- Working surface of a benchtop tube robot; joins base and upper parts. 40 a year. Positions (x,y) in mm from the machine's front left corner.
- Surround: wall with its inner face 1.5 inside a 1153×610 outline, R15; 1.5 foam, squeezed by a third, seals the gap.
- Below: bearers at x 117/576.5/1036, M5 at y 97/241/385; reader bracket, M4 at (311,362), (331,362).
- Posts at (170,567), (983,567): M5 at ±24,±20; 4 mm dowels at ±40,−17.
- Rack grid, 765×418, flat, centre (731,241): M4 at ±372.5,±199; dowels at ±372.5,0; M3 at (375.5,440).
- Small plates: M4 at x 312.5±21.5, y 332±43 and 185±83.
- Console: M4 at x 24.5/229.5, y 70/390. Tray: M4 at x 46/176, y 100/244, and (79,386), (176,386).
- Fan: Ø57 at (182,55), M4 at ±25.
- Openings: Ø40 at (62,420), (195,420); Ø25 at (170,567); Ø16 at (326,332); Ø14 at (304,332).
- Earths: M4 at (50,110), (130,425).
- An arm's roller runs along y 23 with 40 N. Spills occur.

The deck has to be flat, hold some thirty threads and carry a rolling load between bearers 459.5 mm apart. I cut it from 8 mm aluminium plate by laser, then drill, tap and ream it, and powder-coat it with the earth points masked and every thread and dowel hole plugged. A coat of 0.07 mm would close the posts' 4.1 mm dowel holes to 3.96 mm.

Eight millimetres gives an M4 screw two diameters of thread without inserts. Taking a strip 200 mm wide, the roller bends it 40 × 459.5³ / (48 × 69,000 × 8,533) = 0.14 mm; 5 mm plate would give four times that.

The edge lies 2.5 mm inside the outline. That leaves 1 mm to the wall, which squeezes the 1.5 mm foam by a third.

The bearer screws are countersunk, because six of them lie within the rack grid's outline. The posts' dowel holes are 4.1 mm, an easy fit for pieces drilled in jigs. The grid's dowels are pressed into the deck itself.

CAD program (CadQuery, mm):

```python
"""Deck."""

import cadquery as cq

CLEAR = {3: 3.4, 4: 4.5, 5: 5.5, 6: 6.6, 8: 9}
SHEET = 1.5
DOWEL = 4
TIGHT = -0.02
EASY = 0.1
DUCT_D, LEAD_IN = 14, 0.5  # each cable way passes a plug of 12 x 5


def grid(xs, ys):
    """Every point with one of these x and y; each is a number or several."""
    xs, ys = ([v] if isinstance(v, (int, float)) else v for v in (xs, ys))
    return [(x, y) for x in xs for y in ys]


def pair(half, middle=0):
    return (middle - half, middle + half)


def at(origin, points):
    """Points of a piece, seen from where its origin lies."""
    return [tuple(o + v for o, v in zip(origin, p)) for p in points]


LENGTH, DEPTH, CORNER_R = 1153, 610, 15
BEARER_X = (117, 576.5, 1036)
DECK_T, DECK_INSET = 8, 2.5
DECK_BOLT_Y = (97, 241, 385)
TRAY_SCREWS = grid((46, 176), (100, 244)) + grid((79, 176), 386)
FAN_AT = (182, 55)
FAN_SCREWS = grid(pair(25), pair(25))
FAN_BORE = 57
DECK_EARTH_AT = (50, 110)
TOP_EARTH_AT = (130, 425)
GRID_AT = (731, 241)
GRID_L = 765
GRID_W = 418
GRID_SCREWS = grid(pair(GRID_L / 2 - 10), pair(GRID_W / 2 - 10))
GRID_DOWELS, GRID_BOND = grid(pair(GRID_L / 2 - 10), 0), (27 - GRID_L / 2, GRID_W / 2 - 10)  # a small screw beside the rear left one leads static to the deck
STRIP_W = 57
READER_AT = (312.5, 332)
READER_L = 100
BLANK_AT = (312.5, 185)
BLANK_L = 180
READER_SCREWS, BLANK_SCREWS = (grid(pair(STRIP_W / 2 - 7), pair(size / 2 - 7)) for size in (READER_L, BLANK_L))
SLEEVE_X = 13.5
SLEEVE_D = 16
SENSOR_X = -8.5
CAMERA = 32
BRACKET_AT = (READER_AT[0] + SLEEVE_X, READER_AT[1] + CAMERA / 2)
BRACKET_SCREWS = grid((-15, 5), 14)
CONSOLE_AT = (8, 8)
CONSOLE_W = 238
RAIL_Y = (22, 422)
RAIL_MID = sum(RAIL_Y) / 2
RAIL_DECK_SCREWS = at(CONSOLE_AT, grid((SHEET + 15, CONSOLE_W - SHEET - 15), pair(160, RAIL_MID)))
SIGNAL_DUCT, MAINS_DUCT, CONSOLE_DUCT_D = (62, 420), (195, 420), 40
POST_X = (170, LENGTH - 170)
POST_Y = 567
POST_SCREWS = grid(pair(24), pair(20))
POST_BORE = 25
POST_FOOT_DOWELS = grid(pair(40), -17)

DECK_DUCTS, POST_DUCT = [SIGNAL_DUCT, MAINS_DUCT], (POST_X[0], POST_Y)


def countersink(body, points, m):
    """For ISO 10642 heads, over a clearance hole."""
    return body.pushPoints(points).cskHole(CLEAR[m], 2 * 1.12 * m, 90)


def seat(body, points, d):
    """A hole for a dowel, an axle, a bearing or a pilot."""
    return body.pushPoints(points).cskHole(d, d + 2 * LEAD_IN, 90)


threads = (
    [DECK_EARTH_AT, TOP_EARTH_AT]
    + at(GRID_AT, GRID_SCREWS)
    + at(READER_AT, READER_SCREWS)
    + at(BLANK_AT, BLANK_SCREWS)
    + at(BRACKET_AT, BRACKET_SCREWS)
    + RAIL_DECK_SCREWS
    + TRAY_SCREWS
    + at(FAN_AT, FAN_SCREWS)
)

deck = (
    cq.Workplane("XY")
    .center(LENGTH / 2, DEPTH / 2)
    .rect(LENGTH - 2 * DECK_INSET, DEPTH - 2 * DECK_INSET)
    .extrude(DECK_T)
    .edges("|Z")
    .fillet(CORNER_R - DECK_INSET)
    .faces(">Z")
    .workplane(origin=(0, 0, DECK_T))
)
deck = countersink(deck, grid(BEARER_X, DECK_BOLT_Y), 5)
deck = seat(deck, [p for x in POST_X for p in at((x, POST_Y), POST_FOOT_DOWELS)], DOWEL + EASY)
deck = seat(deck, at(GRID_AT, GRID_DOWELS), DOWEL + TIGHT)
deck = (
    deck.pushPoints([p for x in POST_X for p in at((x, POST_Y), POST_SCREWS)])
    .hole(CLEAR[5])
    .pushPoints(DECK_DUCTS)
    .hole(CONSOLE_DUCT_D)
    .pushPoints([POST_DUCT])
    .hole(POST_BORE)
    .pushPoints([FAN_AT])
    .hole(FAN_BORE)
    .pushPoints(at(READER_AT, [(SLEEVE_X, 0)]))
    .hole(SLEEVE_D)  # the reader looks through here
    .pushPoints(at(READER_AT, [(SENSOR_X, 0)]))
    .hole(DUCT_D)
    .pushPoints(threads)
    .hole(4)
    .pushPoints(at(GRID_AT, [GRID_BOND]))
    .hole(3)
)

result = deck
```
